A gantry runs on floor rails. At each end of each wheeled foot, one small piece holds what guides and cleans the rail.

- Datum: rail centre line, rail top, and the inner face of the foot's 15 mm end plate, on which the piece sits.
- Rail head: 50 wide, 30 high.
- Side rollers: 35 diameter, 18 wide, one on each flank of the head, hanging below the piece. Each has a 20 mm eccentric collar, 14 long, and an M16 stud reaching 32 up from the roller. The nut needs 11 with its washer.
- Scraper: 8 mm plate outside the end plate, held by two M8 screws at 18 each side of centre, 14 above the rail top.
- Side load: 5.3 kN on one roller if a single drive brakes.
- The left rail's pieces carry only the scraper.
- 80 a year.

One bar can serve both jobs: the rollers hang from it, and the scraper's screws pull into its front face. I saw it from bright flat S235, 130 × 50 × 20, then drill, ream and tap it in a jig. It is welded to the end plate and painted.

The two collar holes are 20 mm, at 42.5 each side of centre: half the rail head plus half a roller. They lie 30 behind the end plate. A thickness of 20 takes the 14 mm collar whole, so the nut clamps on the bar and not on the collar, and still leaves 12 of stud for nut and washer.

The scraper's M8 threads are 16 deep at mid-thickness and pass between the collar holes.

At the end plate, 5,300 N on a 30 mm lever gives 5,300 × 30 / (20 × 130² / 6) = 3 MPa. The roller sits 20 below mid-thickness, which adds 5,300 × 20 / (130 × 20² / 3) = 6 MPa of shear. All four bars are alike; the left pair leaves the roller holes empty.

The model, in build123d:

```python
"""Roller bar. Origin on the end plate's inner face, over the rail's centre line, at the bar's underside, which lies 4 mm above the rail top; z points up, and the bar runs back from the plate toward -y. BAR_Z counts from the floor, where the rail top is at 400."""

from functools import cache
from build123d import *

PITCH = {3: 0.5, 4: 0.7, 5: 0.8, 6: 1, 8: 1.25, 10: 1.5, 12: 1.75, 16: 2, 20: 2.5}  # ISO metric coarse threads
BACK = Rot(-90, 0, 0)
BELOW = (Align.CENTER, Align.CENTER, Align.MAX)


def row(count, pitch, middle=0):
    return [middle + (k - (count - 1) / 2) * pitch for k in range(count)]


def grid(xs, ys):
    return [(x, y) for x in xs for y in ys]


def pair(distance, middle=0):
    return row(2, distance, middle)


RAIL_HEAD_W = 50
BAR = (130, 50, 20)
BAR_Z = 404
ROLLER_IN = 30
ROLLER_D = 35
ROLLER_COLLAR = 20
SCRAPER_HOLES = grid(pair(36), [BAR_Z + BAR[2] / 2])


def on(face, points):
    """Places on a face, with z out of the material."""
    return [face * Pos(*p) for p in points]


def block(xs, ys, zs, mode=Mode.ADD):
    with Locations((sum(xs) / 2, sum(ys) / 2, sum(zs) / 2)):
        Box(abs(xs[1] - xs[0]), abs(ys[1] - ys[0]), abs(zs[1] - zs[0]), mode=mode)


def drill(places, diameter, depth):
    with Locations(*places):
        Cylinder(diameter / 2, depth, align=BELOW, mode=Mode.SUBTRACT)


def tap(places, m, depth):
    """A blind thread, over a tap drill that goes two pitches deeper."""
    core, deep = (m - PITCH[m]) / 2, depth + 2 * PITCH[m]
    cutter = turned((0, 0), (m / 2, 0), (m / 2, -depth), (core, -depth), (core, -deep), (0, -deep - 0.6 * core))
    with Locations(*places):
        add(cutter, mode=Mode.SUBTRACT)


def outline(*points, mode=Mode.ADD):
    clockwise = sum(a[0] * b[1] - a[1] * b[0] for a, b in zip(points, points[1:] + points[:1])) < 0
    Polygon(*(points[::-1] if clockwise else points), align=None, mode=mode)


@cache
def turned(*profile):
    """A solid of revolution about z, from (radius, z) corners."""
    with BuildPart() as body:
        with BuildSketch(Plane.XZ):
            outline(*profile)
        revolve(axis=Axis.Z)
    return body.part


with BuildPart() as bar:
    block(pair(BAR[0]), (-BAR[1], 0), (0, BAR[2]))
    drill(on(Pos(0, 0, BAR[2]), grid(pair(RAIL_HEAD_W + ROLLER_D), [-ROLLER_IN])), ROLLER_COLLAR, BAR[2])
    tap([Pos(x, 0, z - BAR_Z) * BACK for x, z in SCRAPER_HOLES], 8, 16)

result = bar.part
```
